Two idler gears in a micro servo turn on a fixed axle, which this part provides. Heights are from the floor of its lower seat.

- Lower seat: blind, 1.01 across, 1.91 deep.
- Upper seat: 1.01 across, starting at 10.21. A screw's tip closes it at 11.55 and must never press on the axle, whatever the scatter of screw and mouldings (0.2 in all).
- Gear bores: 1.03, greased.
- Worst load: 28 N sideways at 8.2, at stall. Each seat has a 0.1 lead-in, so the free span is 8.5, and the load acts 2.1 from its upper end.
- It is dropped in by hand or feeder, either way up.
- 300,000 a year.

Bending settles the material. The load gives 28 × 6.4 × 2.1 / 8.5 = 44 N·mm, and a 1.0 mm round has a section modulus of 0.098 mm³, so it sees about 450 MPa. Annealed stainless steel could take a set and spoil the mesh. Hardened 420 has ample strength, resists wear under the gears and doesn't rust in dry use.

It is 1.0 mm across, ground after hardening, which leaves 0.01 in the seats and 0.03 in the gears. At 11.3 mm long it stops 0.25 short of the screw, more than the 0.2 of scatter. That leaves 0.05 for the axle's own length, so none may be longer than 11.35 mm. Both ends have a 0.1 mm chamfer, so either can enter first.

The blanks are cut from wire and chamfered in a header, which wastes almost nothing. There is no head, groove or flat: the two seats already hold it.

CAD program (FreeCAD, mm):

```python
"""Gear pin."""

import FreeCAD as App
import Part
from FreeCAD import Vector

PIN_D = 1.0
PIN_L = 11.3
PIN_CHAMFER = 0.1

# The axle of the two idler gears
pin = Part.makeCylinder(PIN_D / 2, PIN_L)
pin = pin.makeChamfer(PIN_CHAMFER, [e for e in pin.Edges if isinstance(e.Curve, Part.Circle)])

result = pin
Part.show(result)
```
